- Job: keep a temperature probe's thin metal sheath apart from an earth tube that carries 10 A of plasma current, and shade both from plasma and lamp light.
- Datum: the open face of a channel in a ceramic arm, depth measured into the channel; y along it from the hot end's axis.
- The channel is 4.4 mm wide and 7.7 mm deep up to y = 129.8; beyond that the space is at least 7 mm wide.
- The sheath is 1 mm thick, its axis 1.5 mm deep. It is straight from y = 9.6 to y = 157.5, then turns into the depth with a radius of 6 mm. At the near end it comes round a 3 mm bend. Both bends exist before this part goes on.
- The earth tube's underside is 3.3 mm deep.
- A metal boss ends at y = 9.
- Up to 475 °C, vacuum. No load but its own weight. 300 a year.

A closed tube cannot pass the two bends, so the section is a C that slips on from the side. One section over the whole length means it can be extruded in alumina, fired, and ground to length.

It is 4 mm wide in the 4.4 mm channel, so it nearly shuts the open face, and the channel's wall closes the C's own mouth up to y = 129.8. It is 3 mm high, which leaves 0.3 mm to the earth tube.

The slot is 1.6 mm high for the 1 mm sheath. It leaves 0.7 mm of ceramic above and below, and 1.2 mm behind. Tube and sheath are then 1.3 mm apart with ceramic between them.

At 149 mm it fills the straight run from y = 9.6 and ends 1.1 mm into the wide bend, where the sheath has moved only 0.1 mm. The bends keep it from sliding, so it needs no fastening. It shades the channel but is not gas-tight. Past y = 129.8 no wall stands close: over the last 28.8 mm the C's mouth is open, and the sheath is bare on that side and the tube on both. There the part as drawn misses the need to shade them. A cover of anodised aluminium sheet, screwed to the bracket that carries the arm, must close that stretch on the open face and on both sides, clear of the tube and its cables.

The model, in FreeCAD:

```python
"""Lead insulator. Open on one side: it goes on the bent sheath, whose bends keep it; the channel's wall closes it
up to the brief's y = 129.8.
Drawn on end: z runs along the brief's y, from y = 9.6. The origin is on the sheath's axis, 1.5 mm deep,
and the program's +y points out of the channel."""

import FreeCAD as App
import Part
from FreeCAD import Vector

INSULATOR_W = 4
INSULATOR_H = 3
INSULATOR_SLOT = 1.6
INSULATOR_L = 149
BREAK = 0.3
stock = 0

length = INSULATOR_L + 2 * stock
insulator = Part.makeBox(INSULATOR_W, INSULATOR_H, length,
                         Vector(-INSULATOR_W / 2, -INSULATOR_H / 2, -stock))
corners = [e for e in insulator.Edges if abs(e.BoundBox.ZLength - length) < 0.01]
insulator = insulator.makeFillet(BREAK, corners)

# slot, round at the centre and open towards +x
r = INSULATOR_SLOT / 2
top = Vector(0, r, -stock)
bottom = Vector(0, -r, -stock)
sides = Part.makePolygon([bottom, Vector(INSULATOR_W, -r, -stock), Vector(INSULATOR_W, r, -stock), top])
end = Part.Arc(top, Vector(-r, 0, -stock), bottom).toShape()
slot = Part.Face(Part.Wire(sides.Edges + [end])).extrude(Vector(0, 0, length))

result = insulator.cut(slot)
Part.show(result)
```
